Two gripper jaws need a track. Its underside is the datum, with the origin at the middle, X along the travel. It sits on an aluminium body with M4 threads at X ±22, Y ±12.5 and 3 mm dowels at X 0, Y ±11.8, standing 3 mm high. Each jaw's foot is 12 mm wide and 26 mm long, with its underside 5.3 mm up. Its centre moves from X 14.5 to 22. It runs on crossed rollers, 3 x 2.8 mm, in rows at Y ±6.2, height 8. Lever tips, 5.5 mm round and 4 mm thick, come up from below at X ±16, swing 3.75 mm each way and push the jaws 6.8 mm up. A 14 mm rod below the middle drives the levers by their forked inner ends; when its bumper gives, rod and forks can overrun 0.6 mm into the track. Each jaw sees 143 N along X, 33.7 mm up, or 382 N vertically. Room: 80 x 38 mm. 10,000 a year.

The tipping moment is 143 × 26.9 = 3,850 N mm, which puts about 180 N on an end roller and 1,800 MPa on its line of contact when the rollers bunch together. That needs a hard raceway, so the rail is 16MnCr5: milled from bar, case hardened along the channel, ground and nickel plated.

It is 71 mm long, since the feet reach X 35 when open. The channel is 13.6 mm wide with its floor 5 mm up. Each vee has a run-out at its root for the grinding wheel, and chamfered ends through which the rollers are loaded.

Small-head M4 screws fit counterbores of 6.2 mm and leave 1.2 mm of wall behind the raceways; standard heads would leave under half that.

Windows of 16 x 6 mm clear the levers' sweep. A pocket 14 mm across and 1 mm deep takes the rod's overrun. Underneath, a shallow relief leaves two pads to grind flat.

The model, in build123d:

```python
"""Rail."""

from math import radians, tan
from build123d import *

LEAD_IN = 0.3
DRILL_POINT = 140
ROD_BORE = 14
PIVOT_X = 16
RAIL_L, RAIL_W, RAIL_H, RAIL_CORNER, RAIL_EDGE = 71, 33, 10.5, 0.6, 0.35
CHANNEL_W, CHANNEL_FLOOR = 13.6, 5
CHANNEL_EDGE = 0.5  # along its lips and round both ends, where it leads the rollers in
RELIEF_W, RELIEF_H = 13, 0.3  # between the pads underneath
RACE_Y, RACE_H, RACE_ROOT = 6.2, 8, 0.5  # middle of a roller row
RACE_RELIEF_W, RAIL_RELIEF_Y = 1, 8.2  # round-bottomed run-out for the grinding wheel
WINDOW_L, WINDOW_W = 16, 6
ROD_ROOM = 1  # pocket that takes the rod's nose and the levers' forks while the bumper gives
RAIL_SCREW_X = 22
RAIL_SCREW_Y = 12.5
RAIL_HOLE, RAIL_CBORE_D, RAIL_CBORE_H, RAIL_CBORE_EDGE = 4.3, 6.2, 4.3, 0.5  # small heads leave a wall of 1.2 behind the raceways
DOWEL_D = 3
DOWEL_Y = 11.8
DOWEL_PLAY, DOWEL_ROOM = 0.04, 4  # in the rail
ROLLER_D = 3
RACE_PLAY = 0.004  # taken up by rollers graded in steps of 0.002
RACE_SQUARE = ROLLER_D + RACE_PLAY
SIDES = (1, -1)
RAIL_SCREWS = [(i * RAIL_SCREW_X, j * RAIL_SCREW_Y) for i in SIDES for j in (i, -i)]
DOWELS = [(0, j * DOWEL_Y) for j in SIDES]
ON = (Align.CENTER, Align.CENTER, Align.MIN)
UNDER = (Align.CENTER, Align.CENTER, Align.MAX)


def at_height(points, z):
    return [(x, y, z) for x, y in points]


def end_plane(side, length, y, z):
    """On the right or left end of a piece of that length, looking outward."""
    return Plane((side * length / 2, y, z), (0, side, 0), (side, 0, 0))


def point_length(d):
    return d / 2 / tan(radians(DRILL_POINT / 2))


def drilled_holes(points, outward, d, depth, mouth=0, point=True):
    """Holes in the part being built, with a chamfered mouth and the drill's point."""
    with Locations(*[Plane(p, z_dir=outward).location for p in points]):
        Cylinder(d / 2, depth, align=UNDER, mode=Mode.SUBTRACT)
        if mouth:
            Cone(d / 2, d / 2 + mouth, mouth, align=UNDER, mode=Mode.SUBTRACT)
        if point:
            with Locations((0, 0, -depth)):
                Cone(0, d / 2, point_length(d), align=UNDER, mode=Mode.SUBTRACT)


def flare(plane, width, height, size, corner, rotation=0):
    """Chamfers the mouth of a rectangular opening in the part being built."""
    with BuildSketch(plane) as mouth:
        RectangleRounded(width + 2 * size, height + 2 * size, corner + size, rotation=rotation)
    extrude(mouth.sketch, -size, taper=45, mode=Mode.SUBTRACT)


with BuildPart() as rail:
    with BuildSketch():
        RectangleRounded(RAIL_L, RAIL_W, RAIL_CORNER)
    extrude(amount=RAIL_H)
    rims = rail.edges().group_by(Axis.Z)
    chamfer(rims[0] + rims[-1], RAIL_EDGE)
    # Channel, and the relief between the two ground pads underneath
    with Locations((0, 0, CHANNEL_FLOOR)):
        Box(RAIL_L, CHANNEL_W, RAIL_H, align=ON, mode=Mode.SUBTRACT)
    with BuildSketch(Plane.YZ):
        with Locations(*[(j * CHANNEL_W / 2, RAIL_H) for j in SIDES]):
            RegularPolygon(CHANNEL_EDGE, 4)
    extrude(amount=RAIL_L / 2, both=True, mode=Mode.SUBTRACT)
    Box(RAIL_L, RELIEF_W, RELIEF_H, align=ON, mode=Mode.SUBTRACT)
    # Raceways, with a relief at the root
    with BuildSketch(Plane.YZ):
        with Locations(*[(j * RACE_Y, RACE_H) for j in SIDES]):
            RectangleRounded(RACE_SQUARE, RACE_SQUARE, RACE_ROOT, rotation=45)
        with Locations((0, RACE_H)):
            SlotOverall(2 * RAIL_RELIEF_Y, RACE_RELIEF_W)
    extrude(amount=RAIL_L / 2, both=True, mode=Mode.SUBTRACT)
    # Lead-ins at the ends of channel and raceways
    for i in SIDES:
        flare(end_plane(i, RAIL_L, 0, RAIL_H), CHANNEL_W, 2 * (RAIL_H - CHANNEL_FLOOR), CHANNEL_EDGE, RACE_ROOT)
        for j in SIDES:
            flare(end_plane(i, RAIL_L, j * RACE_Y, RACE_H), RACE_SQUARE, RACE_SQUARE, CHANNEL_EDGE, RACE_ROOT, 45)
    # Windows for the levers
    with BuildSketch():
        with GridLocations(2 * PIVOT_X, 0, 2, 1):
            SlotOverall(WINDOW_L, WINDOW_W)
    extrude(amount=CHANNEL_FLOOR, mode=Mode.SUBTRACT)
    chamfer(rail.edges(Select.LAST).group_by(Axis.Z)[0], LEAD_IN)
    # Pocket over the rod
    drilled_holes([(0, 0, 0)], (0, 0, -1), ROD_BORE, ROD_ROOM, point=False)
    # Screws and dowels
    drilled_holes(at_height(RAIL_SCREWS, RAIL_H), (0, 0, 1), RAIL_HOLE, RAIL_H, point=False)
    drilled_holes(at_height(RAIL_SCREWS, RAIL_H), (0, 0, 1), RAIL_CBORE_D, RAIL_CBORE_H, RAIL_CBORE_EDGE, point=False)
    drilled_holes(at_height(DOWELS, 0), (0, 0, -1), DOWEL_D + DOWEL_PLAY, DOWEL_ROOM, LEAD_IN)

result = rail.part
```
